Five of these go into every robot hand, 1,000 a year, one at the root of each finger. All five should be alike.

Datum: the lower fixing screw where it meets the palm plate's front face, on the block's mid-plane. The plate, 3 mm thick, has M3 clearance holes at heights 0 and 15, and a slot of 3.1 x 8.7 mm at height 7.5, centred 2 mm to the left of the mid-plane. The slot sets the finger's angle.

The finger's first link turns about an axis 3.5 mm in front of the plate, at height 6.5. Its pivot bush has a 4 mm spigot and seats 7.6 mm to the right of the mid-plane. The link's load, 70 N at most, acts 9.75 mm to the right. A strut pivots 16.5 mm in front, at height 21, on a knurled 3 mm bush with a 5 x 0.4 mm flange. It pushes with up to 30 N, and its near face runs 3.6 mm to the right.

Indoors, up to 35 °C.

A nose, a side boss and a key on three different faces make this a poor piece to mill, and the loads are modest, so I print it in PLA. It lies on its side: the layers then run along the nose and the strut doesn't force them apart.

The body is 7 mm wide, and the strut passes it with 0.1 mm to spare. Above the screws the right face is relieved by 0.4 mm for the strut bush's flange. A 6.8 mm boss carries the pivot out to its seat. There 70 N acts 6.25 mm beyond the block's side. The boss has 27 mm³ round its 4 mm bore, so the plastic alone would see 16 MPa across its layers, and the brass spigot and screw inside it help. The bore is reamed after printing, for a true press fit.

The key is 3 x 8.6 mm. With 0.1 mm of play it aims the finger within about 0.7 degrees. Two slots, 5.6 mm wide, hold the fixing nuts by their flats, so one screwdriver from behind is enough.

The model, in OpenSCAD:

```openscad
// Knuckle block. Lies on its left side: x points into the palm plate, y up the finger and z to the right. The brief's datum is at (0, 0, 3.5).

$fn = 96;
eps = 0.01;

M3_CLEAR = 3.3;
BLADE_T = 2.5;
LEAD_IN = 0.4;
BORE_EDGE = 0.3;
BLOCK_W = 7;
BLOCK_T = 8;
BLOCK_PITCH = 15;
BLOCK_END = 4;
NUT_SLOT = 5.6;  // the block holds its two nuts by their flats
NUT_SUNK = 1.5;
KEY_L = 8.6;
KEY_W = 3;
KEY_H = 2.4;
KEY_RAKE = 1.4;
KNUCKLE = [-3.5, 6.5];
KNUCKLE_BOSS = 6.8;
NOSE = [-16.5, 21];
NOSE_R = 3;
PIVOT_SEAT = 4;
BUSH_D = 3;
BUSH_FLANGE_T = 0.4;
NOSE_HOLE = 3.6;
STRUT_T = 1;
STRUT_PLAY = 0.1;
BUSH_JOURNAL = STRUT_T + 2 * STRUT_PLAY;
BLADE_X = BLOCK_W / 2 + BUSH_JOURNAL + BUSH_FLANGE_T;
FLANGE_X = BLADE_X + BLADE_T;  // where the pivot bushes' flanges seat
KNUCKLE_SPIGOT = BLOCK_W / 2 + FLANGE_X;

top = NOSE[1] + NOSE_R;
under = BLOCK_PITCH + NUT_SLOT / 2;
front = -BLOCK_T - NUT_SUNK;
key_low = (BLOCK_PITCH - KEY_L) / 2;
key_high = (BLOCK_PITCH + KEY_L) / 2;

function unit(v) = v / norm(v);

// The points that round convex corner p, between corners a and b, to radius r
function rounded(a, p, b, r, steps = 24) =
    let (
        u = unit(a - p),
        v = unit(b - p),
        half = acos(u * v) / 2,
        centre = p + unit(u + v) * r / sin(half),
        start = p + u * r / tan(half) - centre,
        from = atan2(start[1], start[0]),
        sweep = 180 - 2 * half
    )
    [for (i = [0:steps]) centre + r * [cos(from + sweep * i / steps), sin(from + sweep * i / steps)]];

// A face through corners [x, y, radius], anticlockwise.
module cornered(corners) {
    n = len(corners);
    xy = [for (c = corners) [c[0], c[1]]];
    polygon([
        for (i = [0:n - 1])
            for (p = corners[i][2] > 0
                    ? rounded(xy[(i + n - 1) % n], xy[i], xy[(i + 1) % n], corners[i][2])
                    : [xy[i]])
                p
    ]);
}

module profile() {
    difference() {
        union() {
            cornered([
                [0, -BLOCK_END, 0],
                [0, BLOCK_PITCH + BLOCK_END, 1],
                [-BLOCK_T + 2, top, 4],
                [NOSE[0], top, 0],
                [NOSE[0], NOSE[1] - NOSE_R, 0],
                [front, under, 0],
                [front, -BLOCK_END, 0.5]
            ]);
            translate(NOSE) circle(NOSE_R);
        }
        for (y = [0, BLOCK_PITCH])
            translate([front - eps, y - NUT_SLOT / 2])
                square([NUT_SUNK + eps, NUT_SLOT]);
    }
}

// The key, with a lead-in all round its end
module key() {
    rake = atan(KEY_RAKE / KEY_H);
    intersection() {
        translate([0, 0, -eps])
            linear_extrude(KEY_W + 2 * eps)
                polygon([
                    [-eps, key_low],
                    [KEY_H - LEAD_IN, key_low],
                    [KEY_H, key_low + LEAD_IN],
                    [KEY_H, key_high - KEY_RAKE - LEAD_IN],
                    [KEY_H - LEAD_IN * cos(rake), key_high - KEY_RAKE + LEAD_IN * sin(rake)],
                    [0, key_high],
                    [-eps, key_high]
                ]);
        translate([0, key_high + eps, 0])
            rotate([90, 0, 0])
                linear_extrude(KEY_L + 2 * eps)
                    polygon([
                        [-2 * eps, 0],
                        [KEY_H - LEAD_IN, 0],
                        [KEY_H, LEAD_IN],
                        [KEY_H, KEY_W - LEAD_IN],
                        [KEY_H - LEAD_IN, KEY_W],
                        [-2 * eps, KEY_W]
                    ]);
    }
}

// A bore down from z = 0, its mouth broken at 45 degrees
module bore(d, depth) {
    translate([0, 0, -depth])
        cylinder(d = d, h = depth + eps);
    translate([0, 0, -BORE_EDGE])
        cylinder(r1 = d / 2, r2 = d / 2 + BORE_EDGE + eps, h = BORE_EDGE + eps);
}

difference() {
    union() {
        linear_extrude(BLOCK_W) profile();
        key();
        translate(KNUCKLE)
            cylinder(d = KNUCKLE_BOSS, h = KNUCKLE_SPIGOT);
    }

    // the nose is relieved for its bush's flange
    translate([NOSE[0] - NOSE_R - eps, under, BLOCK_W - BUSH_FLANGE_T])
        cube([NOSE_R - NOSE[0] + 2 * eps, BLOCK_PITCH, BUSH_FLANGE_T + eps]);
    // the relief opens into the upper nut's slot
    translate([NOSE[0] - NOSE_R - eps, under - eps, BLOCK_W - BUSH_FLANGE_T])
        cube([NOSE_R - NOSE[0] - BLOCK_T + eps, BLOCK_PITCH, BUSH_FLANGE_T + eps]);

    translate([KNUCKLE[0], KNUCKLE[1], KNUCKLE_SPIGOT])
        bore(PIVOT_SEAT, KNUCKLE_SPIGOT + eps);

    translate([NOSE[0], NOSE[1], BLOCK_W - BUSH_FLANGE_T])
        bore(BUSH_D, NOSE_HOLE);

    for (y = [0, BLOCK_PITCH])
        translate([-BLOCK_T - eps, y, BLOCK_W / 2])
            rotate([0, 90, 0])
                cylinder(d = M3_CLEAR, h = BLOCK_T + 2 * eps);
}
```
